Beside each frame rail of a small crawler truck, level with its belly, we want a shelf that can hold a 38 x 22 mm speed controller and a 28 x 21 mm receiver, 47 g together, end to end on adhesive pads. It fixes to the rail's flat outer face, where M3 screws go in from outside at 17 and 38.4 mm either side of the shelf's middle, 8 mm above the belly line. Rocks will hit it from below, and at worst the loaded truck's whole 43 N hangs on its outer edge; make 400 a year, for use in grit and wet grass.

An L of sheet does this job with one bend and no tool, so I cut it by laser from 1.5 mm 5052-H32, which folds without cracking, and anodise it against wet grass.

The floor is 102 mm long, enough for both units end to end with room for leads, and 28 mm wide. Inside the bend that leaves about 25 mm of flat for the 22 mm controller. The flange is 13 mm high, which puts 3.2 mm of metal above the screw holes.

If the truck hangs on the outer edge, the bend takes 43 N x 26.5 mm = 1.14 N m. Over 102 mm of 1.5 mm sheet that is 30 MPa, but a rock can also bear on one corner. The load then spreads at about 45 degrees, to some 26.5 mm of the bend, and makes 115 MPa, still below the sheet's yield of about 190 MPa. The holes are 3.6 mm, looser than usual for M3, because their height depends on the bend. Corners are rounded to 2 mm, and the same part fits either side.

CAD program (CadQuery, mm):

```python
"""Side tray. Its flange stands on the rail at y = 0, its floor lies on z = 0."""

from math import sqrt
import cadquery as cq

TYRE_D = 120
AXLE_Z = TYRE_D / 2
MIDDLE_X = 315
RAIL_Y, RAIL_T = 35, 3  # inner face, thickness
RAIL_OUT = RAIL_Y + RAIL_T
SIDES = (-1, 1)
BRACKET_Y = 43
FRONT_BOLT = (18.5, -8)
REAR_BOLT = (17, -9)
BALL_W = 9
LOWER_SHORT, LOWER_LONG = 85, 121  # between the balls
LOWER_Z = 68
SKID_Z = 60
SKID_SCREW_PITCH = 34
TRAY_HALF, TRAY_OUT, TRAY_T, TRAY_TOP, TRAY_HOLE_D = 51, 66, 1.5, 73, 3.6


def reach(length, *across):
    return sqrt(length ** 2 - sum(a * a for a in across))


LOWER_Y = BRACKET_Y - BALL_W / 2
PIVOT_Y = RAIL_Y - BALL_W / 2


def lower_pivot(x, way, lower, bolt):
    return x + way * (bolt[0] + reach(lower, LOWER_Y - PIVOT_Y, LOWER_Z - AXLE_Z - bolt[1]))


FRONT = lower_pivot(0, 1, LOWER_SHORT, FRONT_BOLT)
MIDDLE = lower_pivot(MIDDLE_X, -1, LOWER_LONG, REAR_BOLT)
TRAY_X = (FRONT + MIDDLE) / 2
SKID_SCREWS_X = [TRAY_X + s * SKID_SCREW_PITCH / 2 for s in SIDES]
TRAY_HOLES = [s * (x - TRAY_X) for x in (FRONT, SKID_SCREWS_X[0]) for s in SIDES]

wide, high = TRAY_OUT - RAIL_OUT, TRAY_TOP - SKID_Z
section = [(0, 0), (wide, 0), (wide, TRAY_T), (TRAY_T, TRAY_T), (TRAY_T, high), (0, high)]
holes = (
    cq.Workplane("XZ", origin=(0, 0, LOWER_Z - SKID_Z))
    .pushPoints([(x, 0) for x in TRAY_HOLES])
    .circle(TRAY_HOLE_D / 2)
    .extrude(-TRAY_T)
)
tray = (
    cq.Workplane("YZ")
    .polyline(section)
    .close()
    .extrude(TRAY_HALF, both=True)
    .edges("|X and <Y and <Z")
    .fillet(2 * TRAY_T)
    .edges(cq.selectors.NearestToPointSelector((0, TRAY_T, TRAY_T)))
    .fillet(TRAY_T)
    .edges("|Z and >Y")
    .fillet(2)
    .edges("|Y and >Z")
    .fillet(2)
    .cut(holes)
)

result = tray
```
